- 3,000 a year, for a double-acting air gripper at up to 0.6 MPa, −10 to 60 °C.
- Heights from the closed stop, the floor of a 28 mm well in the end cap. The cap's top is at 9.
- Cylinder: 70 mm bore, ceiling at 43.5. Air enters by 3 mm drillings at 10.5 and 42.5, which the seal may not cross.
- Stroke 14.7 mm, ended by a 32 mm boss whose face is at 33.2.
- Stem: 19.94 mm steel, end at 15.5 with the piston down, M10 thread. It is clamped from below by an M10×20 socket bolt, with a static O-ring 11.5 × 1.5 between.
- Also carries an O-ring 64 × 3 and a magnet ring 69 × 63 × 5 for outside switches.
- Force: 2,310 N up, 2,120 N down.

Both stops lie near the axis, so the piston is shaped around them. A 26 mm hub reaches down into the cap's well. A dish 54 mm wide and 8 mm deep takes the boss, and its floor, at 18.5, meets it after 14.7 mm.

The rim is 69.8 mm in diameter and 16 mm high. The seal groove starts at 14.7 and ends at 18.3, or 33.0 with the piston up, so the seal stays between the two drillings. Its root of 64.9 squeezes the 3 mm cord by 15%. The magnet has its own groove above.

A 20 mm pilot, 3 mm deep, centres the stem, and the small O-ring sits in a recess below it. The bolt head sinks into an 18 mm counterbore, 10.5 deep, clear of the stop.

6061-T6 is light and turns well. Rim, grooves, dish and pilot are cut in one chucking, so they run true. Hard anodising protects the sliding rim.

CAD program (build123d, mm):

```python
"""Piston."""

from build123d import *

CHAMFER = 0.5
BORE = 70                                   # of the cylinder
PISTON_PLAY, HUB_D = 0.2, 26
RIM_Z, RIM_H = 10.5, 16                     # the broad land under the seal bears in the bore
DISH_D, DISH_DEPTH = 54, 8                  # takes the body's guide boss
SEAL_GROOVE_Z = 14.7
SEAL_GROOVE_W = 3.6
SEAL_GROOVE_D = 64.9
MAGNET_Z = 19.8
MAGNET_H = 5
MAGNET_ID = 63
MAGNET_GROOVE_W = MAGNET_H + 0.2
PILOT_DEPTH = 3                             # takes the end of the stem
GASKET_SEAT_D = 14.6
GASKET_SEAT_DEPTH = 1.15
BOLT_HOLE, BOLT_BORE_D, BOLT_BORE_DEPTH = 10.5, 18, 10.5
STEM_D = 20
PISTON_H = RIM_Z + RIM_H
DISH_Z = PISTON_H - DISH_DEPTH
PILOT_Z = DISH_Z - PILOT_DEPTH


def groove(outer_d, root_d, z, width):
    """Profile points of a groove, going up."""
    return [(outer_d / 2, z), (root_d / 2, z), (root_d / 2, z + width), (outer_d / 2, z + width)]


d, hub, dish = BORE - PISTON_PLAY, HUB_D / 2, DISH_D / 2
seat = PILOT_Z - GASKET_SEAT_DEPTH
with BuildPart() as piston:
    with BuildSketch(Plane.XZ):
        Polygon((BOLT_BORE_D / 2 + CHAMFER, 0), (hub - CHAMFER, 0), (hub, CHAMFER), (hub, RIM_Z),
                # rim with the grooves for seal and magnet
                (d / 2 - CHAMFER, RIM_Z), (d / 2, RIM_Z + CHAMFER),
                *groove(d, SEAL_GROOVE_D, SEAL_GROOVE_Z, SEAL_GROOVE_W),
                *groove(d, MAGNET_ID, MAGNET_Z, MAGNET_GROOVE_W),
                (d / 2, PISTON_H - CHAMFER), (d / 2 - CHAMFER, PISTON_H),
                (dish + CHAMFER, PISTON_H), (dish, PISTON_H - CHAMFER), (dish, DISH_Z),
                # pilot for the stem, gasket seat, bolt hole and counterbore
                (STEM_D / 2 + CHAMFER, DISH_Z), (STEM_D / 2, DISH_Z - CHAMFER), (STEM_D / 2, PILOT_Z),
                (GASKET_SEAT_D / 2, PILOT_Z), (GASKET_SEAT_D / 2, seat), (BOLT_HOLE / 2, seat),
                (BOLT_HOLE / 2, BOLT_BORE_DEPTH), (BOLT_BORE_D / 2, BOLT_BORE_DEPTH), (BOLT_BORE_D / 2, CHAMFER),
                align=None)
    revolve(axis=Axis.Z)

result = piston.part
```
